A link in a prosthetic ankle hangs in an aluminium fork, and this pin joins the two. Datum: the fork's mid-plane.

- Fork walls from 6.1 to 17 on each side. One is bored 8 H7, the other 7 H7.
- The 8 mm bore has a groove for a circlip DIN 472 8 x 0.8, starting at 15.
- The link turns on a spherical bearing whose ball has an 8 mm bore and is 12 wide. The ball must not turn or shift on the pin.
- Load: 3.4 kN pull and 1.2 kN push in every step, without a click.
- It goes in from the 8 mm side and must stay below the fork's outer faces.
- Fresh water, up to 50 °C.
- Quantity: 1,500 a year.

With the load reversing at each step, every fit has to be tight. The pin is pressed into both walls, up to 0.032 oversize. Under the ball it is drawn to m6, 0.006 to 0.015 oversize, and that falls short: the ball's bore is H7, up to 0.015 over, so the pin may have 0.009 of play, turn in the ball and click. Before it is made, this seat must go to r6, 0.019 to 0.028 oversize, which is at least 0.004 tight in any such ball, so that all the movement stays in the bearing.

It steps down from 8 to 7 at the far wall. The tip passes the ball and the first bore freely, and the step stops the pin against that wall. The circlip closes the other end, 0.1 behind the head.

The 7 mm tip is the weakest section in shear, with 1,700 / 38.5 = 44 MPa. If the walls and the ball shared the load evenly along the pin, the tip's root would bend with about 240 MPa and the pin's middle, under the ball, with about 260, both well within hardened stainless 420. The pin is turned from bar, hardened and ground to its fits.

It is 31.1 long and ends 0.8 inside the fork's face, with a tapered nose to start the pressing.

CAD program (CadQuery, mm):

```python
"""Upper pin, along z from the fork's mid-plane, with its head at -z. It lies between its shoulder, which meets the wall with the 7 mm bore, and a circlip in the 8 mm bore."""

import cadquery as cq

FORK_HALF = 17
FORK_SLOT_HALF = 6.1
PIN_D, PIN_TIP_D, PIN_SINK = 8, 7, 0.8
PRESS = {PIN_D: 0.032, PIN_TIP_D: 0.032}  # added to each pressed seat: s6 at its upper limit, which stays tight in the aluminium's H7 bores at 50 C
NOSE = 0.8
BALL_PRESS = 0.015  # m6 under the bearing's ball, at its upper limit
RING_Y = 15
LEAD = 0.4  # lead-in of bores and shaft ends


def turned(profile):
    """A solid of revolution about z through (radius, z) points."""
    return cq.Workplane("XZ").polyline(profile).close().revolve(360, (0, 0, 0), (0, 1, 0))


def shaft_profile(d, journal, tip, gap_half, half, end):
    """Pressed into both walls of a fork: the head at -half, then the journal, and a smaller tip behind a shoulder."""
    head, journal, small = (d + PRESS[d]) / 2, journal / 2, (tip + PRESS[tip]) / 2
    return [(head - LEAD, -half), (head, LEAD - half), (head, -gap_half - 0.5), (journal, -gap_half - 0.3), (journal, gap_half - 0.2), (journal - 0.2, gap_half),
            (small, gap_half), (small, end - NOSE), (small - 0.3, end)]


UPPER_PIN = shaft_profile(PIN_D, PIN_D + BALL_PRESS, PIN_TIP_D, FORK_SLOT_HALF, RING_Y - 0.1, FORK_HALF - PIN_SINK)

result = turned([*UPPER_PIN, (0, UPPER_PIN[-1][1]), (0, UPPER_PIN[0][1])])
```
